A spraying drone hangs its liquid tank from two cross rods under the body's floor. This part ties one rod end to the foot of the nearest corner post, so that the thin floor is not left to carry the tank alone.

- Datum: the post's M4 screw, vertical, driven from below with a 7.6 mm head.
- The rod's M4 screw is parallel to it, 20 mm away, and comes from above.
- The rod is 14 mm in diameter and lies across the line between the screws. Its top is 1.5 mm below the floor.
- The floor is 2 mm aluminium sheet, clamped on top by both screws.
- Load: 100 N downward at the rod in a hard landing.
- Wet with crop chemicals.
- 800 a year.

The gap between rod and floor settles the thickness: 1.5 mm. What is left to choose is material and width.

From the edge of the screw head to the rod's screw the lever is 16 mm, so the landing bends the joint with 1,600 N mm. Link and floor bend together and share this by stiffness. In stainless steel 304, 16 mm wide, the link takes a little over half of it, compared with an equally wide strip of floor: 0.54 x 1,600 / 6 mm³ = 144 MPa, against about 210 yield. An aluminium link would leave about 70% to the floor. Stainless also needs no coating against the chemicals.

The outline is a plain slot, 36 mm long with round ends and two 4.5 mm holes. It is laser-cut flat and tumbled, and either end fits either screw.

The model, in OpenSCAD:

```openscad
// Hanger link. Its origin is midway between the two screws, on the underside; the post's screw is at y = 10.

$fn = 96;

CLEAR = 4.5;  // M4
CORNER_AT = 132;
ROD_Y = 112;
STRAP_T = 1.5;
LINK_W = 16;  // steel links take each rod's ends to the posts' screws, so that the rods carry tank and floor

module at_screws() {
    for (side = [-1, 1])
        translate([0, side * (CORNER_AT - ROD_Y) / 2])
            children();
}

module link_outline() {
    difference() {
        hull()
            at_screws() circle(d = LINK_W);
        at_screws() circle(d = CLEAR);
    }
}

linear_extrude(STRAP_T)
    link_outline();
```
